- Foot and guide for a small upright compression spring under a robot's wheel arm.
- Heights are from the top of the base plate: 3 mm mild steel with a 10.2 mm hole on the spring's axis, open from below.
- Spring: 24 mm outside, 2 mm wire; its foot stands at 2.5 mm.
- An M6 screw comes down the axis, holds the spring compressed, and ends at 9.5 mm.
- The cap on top of the spring has an 18 mm spigot. Its underside is at 45.5 mm and comes down 16.6 mm in use.
- Force 70 to 92 N. At rest the screw pulls up with 70 N.
- The post stays in the plate for good, near damp floors. 400 a year.

Everything lies on one axis, so the post is turned, drilled and tapped in one chucking from S235, which welds to the plate. Bare, it would rust near damp floors, so it is painted together with the plate after welding, with the thread plugged.

A 24 mm flange, 2.5 mm thick, is the spring's seat. Above it an 18 mm guide runs inside the spring's 20 mm bore with 1 mm to spare all round, so the coils don't rub.

The guide is 28 mm high. The cap's spigot comes down to 28.9 mm, so 0.9 mm is left. A taller guide would soon stop the arm.

The M6 thread is 22 mm deep and reaches down to 6 mm, so the screw has 3.5 mm left for setting. It grips over 18.5 mm.

A root of 10 x 2 mm centres the post in the plate's hole. It ends 1 mm inside the 3 mm plate, and that recess takes a plug weld from below. At rest the screw's pull and the spring's push cancel within the post. When the arm bears down, the flange presses on the plate, so the weld only keeps the post in place.

The model, in build123d:

```python
"""Spring post."""

from build123d import *

PITCH = {3: 0.5, 4: 0.7, 5: 0.8, 6: 1, 8: 1.25}
SPRING_D = 24
SPRING_GUIDE, SPRING_POST_H, SPRING_SEAT, SPRING_ROOT, SPRING_THREAD = 18, 28, 2.5, (10, 2), 22  # the post's root is plug-welded from below
UP = (Align.CENTER, Align.CENTER, Align.MIN)
DOWN = (Align.CENTER, Align.CENTER, Align.MAX)
EDGE = 0.5  # half the lead-in at the guide's top

with BuildPart() as post:
    Cylinder(SPRING_GUIDE / 2, SPRING_POST_H, align=UP)
    chamfer(post.edges().sort_by(Axis.Z)[-1], 2 * EDGE)
    Cylinder(SPRING_D / 2, SPRING_SEAT, align=UP)
    Cylinder(SPRING_ROOT[0] / 2, SPRING_ROOT[1], align=DOWN)
    with Locations((0, 0, SPRING_POST_H)):
        Hole(6 / 2, SPRING_THREAD)
        Hole((6 - PITCH[6]) / 2, SPRING_THREAD + 2 * PITCH[6])

result = post.part
```
